Raise a motor's power connector above the body, so that its heavy leads have room to straighten out. Measure from the pedestal's foot.

- Foot: on a gasket on a flat pad 53 mm wide, over a 31 mm hole. Four M4 threads in the body on a 32 mm square.
- Top: a gasket, then a connector flange 40 mm square, with four M4 screws on the same 32 mm square.
- The connector's insert is 28 mm across and reaches 18 mm down from its seat. Round it, the connector's shell is 30 mm across and reaches 8 mm down. Below the insert, each lead needs another 14 mm of straight run.
- Four leads come up, three of 8.5 mm and one of 7 mm.
- The foot's screws are M4 x 14 button heads on 8 mm serrated lock washers, driven with a 2.5 mm key. The connector's screws have the same washers.
- Hosed with water, and part of the earth bond.
- The top may be at most 60 mm up. 200 a year.

Insert and straight leads need 18 + 14 = 32 mm, so the pedestal is 34 mm high. A 31 mm bore runs right through.

Foot and head use the same screw square, which puts the foot's screws directly under the head. I use that: the head's holes are tapped M4, and the 2.5 mm key passes down through them. The screws go in sideways, through the 21.5 mm between foot and head. The stem is 37 mm across, which just clears the 8 mm washers and leaves a 3 mm wall.

The foot is 47 mm square and 6.5 mm thick, and the head 43 mm square and 6 mm thick, giving the upper screws their thread.

Stem and bore are turned from 6061-T6 bar, then foot and head are milled square. Aluminium conducts the earth bond. The outside is painted, and the gaskets insulate the pedestal at both ends, so the bond runs through the screws. Their serrated washers bite through the paint on the foot and on the connector's flange, and the threads in head and body are kept free of paint. Plain washers won't do here.

The part in build123d (millimetres):

```python
"""Pedestal."""

from build123d import *

CLEAR = {3: 3.4, 4: 4.5, 5: 5.5, 6: 6.6, 8: 9}  # clearance holes
LEAD_HOLE = 31
POWER_PITCH = 32
BASE_W, BASE_T, STEM_D, HEAD_W, HEAD_T, PEDESTAL_H, PEDESTAL_R = 47, 6.5, 37, 43, 6, 34, 4


def grid(along, across, x=0, y=0):
    return [(x + i * along / 2, y + j * across / 2) for i, j in ((1, 1), (-1, 1), (-1, -1), (1, -1))]


POWER_SPOTS = grid(POWER_PITCH, POWER_PITCH)

with BuildPart() as pedestal:
    with BuildSketch():
        RectangleRounded(BASE_W, BASE_W, PEDESTAL_R)
        with Locations(*POWER_SPOTS):
            Circle(CLEAR[4] / 2, mode=Mode.SUBTRACT)
    extrude(amount=BASE_T)
    Cylinder(STEM_D / 2, PEDESTAL_H, align=(Align.CENTER, Align.CENTER, Align.MIN))
    with BuildSketch(Plane.XY.offset(PEDESTAL_H)):
        RectangleRounded(HEAD_W, HEAD_W, PEDESTAL_R)
        with Locations(*POWER_SPOTS):  # M4; the key reaches the base's screws through them
            Circle(4 / 2, mode=Mode.SUBTRACT)
    extrude(amount=-HEAD_T)
    Hole(LEAD_HOLE / 2)

result = pedestal.part
```
